A rover wheel is held on its 20 mm shaft by a nut, and something has to pass the clamping force from the wheel's hub back to the gearbox bearing. That is this part.

From the gearbox's mounting face, the gap to fill runs from 19 mm out to 134.5 mm out. At the inner end it meets a hardened ring, 20 mm bore and 25 mm outside, with 0.3 mm chamfers. At the outer end it meets the hub's boss, 32 mm in diameter. The shaft there measures 19.96 mm.

Clamping force is about 10 kN. The part turns with the wheel and has to slide on by hand. It is exposed to dust and grass. Mass counts on this vehicle. We need four.

The load is plain compression, so this is a tube, 115.5 mm long. I make it from drawn 6061-T6 bar: faced to length, drilled and reamed to 20 mm, which slides on the shaft.

The outside is 28 mm. That covers the 25 mm ring completely and stays inside the hub's 32 mm boss. The 4 mm wall has 301 mm² of section, so 10 kN makes 33 MPa. The harder place is the ring's narrow face: about 134 mm² really touches, which gives 75 MPa, well under the yield of 6061-T6. Aluminium is therefore enough, at a third of the mass of steel.

The bore's mouths have 0.3 mm chamfers. They are no larger than the ring's own, so they take no contact area from it. The outer edges are chamfered 0.5 mm.

The model, in OpenSCAD:

```openscad
// Axle spacer. It carries the hub's thrust to the seal's ring, and so to the bearing.

$fn = 96;

BEARING_6004 = [20, 42, 12];  // bore, outside diameter, width
LEAD_IN = 0.5;
BORE_CHAMFER = 0.3;
HUB_W = 36;
DISC_T = 2.5;
WHEEL_AT = 155;
SHAFT_D = 20;
CASE_FLOOR = 10;
SEAL_RING_L = 17;
SPACER_D = 28;
SEAL_RING_AT = BEARING_6004[2] - CASE_FLOOR;
HUB_FROM = WHEEL_AT - HUB_W / 2 - DISC_T;

start = SEAL_RING_AT + SEAL_RING_L;

// The half section (radius, z) of the spacer, its corners chamfered.
module half_section() {
    polygon([
        [SHAFT_D / 2 + BORE_CHAMFER, start],
        [SPACER_D / 2 - LEAD_IN, start],
        [SPACER_D / 2, start + LEAD_IN],
        [SPACER_D / 2, HUB_FROM - LEAD_IN],
        [SPACER_D / 2 - LEAD_IN, HUB_FROM],
        [SHAFT_D / 2 + BORE_CHAMFER, HUB_FROM],
        [SHAFT_D / 2, HUB_FROM - BORE_CHAMFER],
        [SHAFT_D / 2, start + BORE_CHAMFER]
    ]);
}

module spacer() {
    rotate_extrude() half_section();
}

spacer();
```
